In each joint of a robot arm, four wires pass close to a spinning brake wheel. Design a guard that keeps them apart; one design must serve all six joints, or 30,000 a year.

It mounts on an upright aluminium tab, 5 mm wide and 1.52 mm thick. Heights are from the underside of the plate that the tab rises from. The tab is straight from 3.2 mm up, ends at 22 mm, and has a 1.8 mm hole at 18.5 mm. The plate, and a circuit board 13.5 mm above the datum, are cut away round the tab, on one side to only 5 mm from its middle. A cable tie will go round tab, guard and wires at the height of that hole.

The wires, a bundle up to 4.2 mm thick, run down the tab's outer face. The wheel turns 13.5 to 15 mm below the datum, and its tips pass 2.2 mm inside the plane of that face. The housing wall is 6.8 mm outside it at the tightest joint. The wires leave outward through a 26 mm window in that wall. Its top edge lies 15 mm or more below the datum at three joints, but only 4 mm at the three wrist joints. The guard goes on after the wires are threaded, without tools.

The guard is a channel with its back to the wheel and its open side to the housing wall. It is 6 mm deep, so above the window the wall nearly closes it and the bundle cannot slip out. At the wrist joints the window is open at the wheel's height too. There the back and sides still stand between wires and wheel, but only the bundle's own bend toward the window keeps it from slipping out round a side. Inside it is 7 mm wide and 4.8 mm deep. Outside it is 9.4 mm wide, which clears the plate and the board by 0.3 mm. It reaches 22 mm below the datum, 7 mm past the wheel.

It has to slide on over wires already in place, so it comes down the tab from above. A loop between 3.5 and 7.5 mm goes round the tab with 0.1 mm of play. A small lip rests on the tab's end and stops the travel. A 1.7 mm pip, 0.6 mm high with a 30° lead-in, snaps into the hole. The cable tie then lies over the pip, so it cannot spring out.

Moulded PA6 is tough and springy enough for the snap. Walls are 1.2 mm. The channel has 1° of draft, which thins its sides to 1 mm at the mouth; the loop and the lip are at most 2.8 mm deep and do without. The loop's opening continues through the back wall, so the mould needs no slide.

The model, in build123d:

```python
"""Wire guard. Stands between the bus (the four wires) and the brake wheel, and above the window shuts the wires in with the housing's wall. Its back lies on the port's tie tab, at x = 0.
It slides down that tab once the bus is threaded, until its lip covers the tab's edge and its pip snaps into the hole."""

import math
from build123d import *

RIB_DRAFT = 1
SHEET = 1.52
TIE_TAB = 5
PORT_TAB_H = 22
GUARD_W, GUARD_WALL, GUARD_DEEP, GUARD_DROP, GUARD_PLAY = 9.4, 1.2, 6, 22, 0.1  # the channel that leads the bus past the brake wheel
GUARD_LOOP, GUARD_PIP, GUARD_BARB, TIE_DROP = (3.5, 7.5), 1.8, 0.6, 3.5  # its loop round the tab, and its catch, which lies under the tie
DOWN = (Align.CENTER, Align.CENTER, Align.MAX)


def tan(degrees):
    return math.tan(math.radians(degrees))


def half_section(points, plane=Plane.XZ):
    """A flat outline, from corners (x, height), (x, height, chamfer) or (x, height, 0, fillet)."""
    with BuildSketch(plane) as section:
        with BuildLine():
            Polyline(*[p[:2] for p in points], close=True)
        make_face()
        for r, z, *edge in points:
            if edge:
                corner = section.vertices().sort_by_distance((r, z, 0))[0]
                chamfer(corner, edge[0]) if edge[0] else fillet(corner, edge[1])
    return section.sketch


def guard_outline(x, width, low, high):
    with BuildSketch(Plane.YZ.offset(x)) as outline:
        with Locations((0, (low + high) / 2)):
            Rectangle(width, high - low)
    return outline.sketch


def guard_window():
    """The room for the tab in the guard's loop, which is moulded through the back wall."""
    with BuildPart() as window:
        extrude(guard_outline(-SHEET - GUARD_PLAY, TIE_TAB + 2 * GUARD_PLAY, *GUARD_LOOP), amount=SHEET + GUARD_PLAY + GUARD_WALL)
    return window.part


with BuildPart() as guard:
    extrude(guard_outline(0, GUARD_W, -GUARD_DROP, GUARD_LOOP[1] + GUARD_WALL), amount=GUARD_DEEP, taper=RIB_DRAFT)
    extrude(guard_outline(GUARD_WALL, GUARD_W - 2 * GUARD_WALL, -2 * GUARD_DROP, PORT_TAB_H), amount=GUARD_DEEP, taper=-RIB_DRAFT, mode=Mode.SUBTRACT)
    extrude(guard_outline(0, GUARD_W, 0, PORT_TAB_H + GUARD_WALL), amount=GUARD_WALL, taper=RIB_DRAFT)
    extrude(guard_outline(0, TIE_TAB, PORT_TAB_H, PORT_TAB_H + GUARD_WALL), amount=-SHEET)
    extrude(guard_outline(0, TIE_TAB + 2 * (GUARD_PLAY + GUARD_WALL), *GUARD_LOOP), amount=-SHEET - GUARD_PLAY - GUARD_WALL)
    add(guard_window(), mode=Mode.SUBTRACT)
    with Locations((0, 0, PORT_TAB_H - TIE_DROP)):
        Cylinder((GUARD_PIP - GUARD_PLAY) / 2, GUARD_BARB, rotation=(0, 90, 0), align=DOWN)
    low = PORT_TAB_H - TIE_DROP - GUARD_PIP / 2
    extrude(half_section([(0, low), (-GUARD_BARB, low), (-GUARD_BARB, low + GUARD_BARB / tan(30))]), amount=GUARD_PIP, both=True, mode=Mode.SUBTRACT)  # lead-in

result = guard.part
```
